- Four of these carry the lower clamp beams of a 1,300 kg transformer on its feet; 2,400 a year.
- Datum: the beam's centre line, with heights from the floor.
- Above: the underside of a steel beam, 40 mm deep, at height 135. The beam's long edges are rounded to 7.5, so only the middle 25 is flat.
- Below: a steel foot plate with its top at height 58. It is 96 wide along the beam and reaches 29 inward and 55 outward from the centre line. A 14 mm vent hole lies on the centre line.
- Two M12 foot bolts with 24 mm washers stand 39 outward of the centre line, and must stay free for a spanner.
- If two diagonal legs take everything, each bears 1,300 x 9.81 / 2 = 6.4 kN when the unit stands. A crane pulls on them with less.
- Both joints are permanent. Dry indoor room.

The gap between foot and beam is 135 - 58 = 77, so the leg is a 77 mm length of 80 x 40 x 5 tube in S235, sawn square and welded at both ends. It needs no other machining.

Strength does not decide the section. It has about 1,057 mm², so 6.4 kN gives only 6 MPa. The neighbours decide it:

- 40 deep matches the beam. The leg's outer face is then 20 from the centre line and the bolts' washers start at 27, which leaves 7 between them.
- 80 along the beam leaves 8 of foot plate at each side for the weld.

The beam's rounded edges leave a groove over the leg's two 80 walls, 0.4 high at their inner faces and 7.5 at their outer ones. The weld fills it and so closes the tube at the top, and the hole in the foot vents it below. It is painted with the frame.

The part in build123d (millimetres):

```python
"""Clamp leg, drawn lying along x with its middle at the origin; in place x is upright and z runs along the beam."""

from build123d import *

TUBE_H, TUBE_W, TUBE_WALL, TUBE_R = 80, 40, 5, 7.5
LOWER_Z = 175
LOWER_BOTTOM = LOWER_Z - TUBE_H / 2
BASE_H = 48
FOOT_T = 10
LEG_L = LOWER_BOTTOM - BASE_H - FOOT_T
length = LEG_L

with BuildPart() as section:
    with BuildSketch(Plane.YZ):
        RectangleRounded(TUBE_W, TUBE_H, TUBE_R)
        RectangleRounded(TUBE_W - 2 * TUBE_WALL, TUBE_H - 2 * TUBE_WALL, TUBE_R - TUBE_WALL, mode=Mode.SUBTRACT)
    extrude(amount=length / 2, both=True)

result = section.part
```
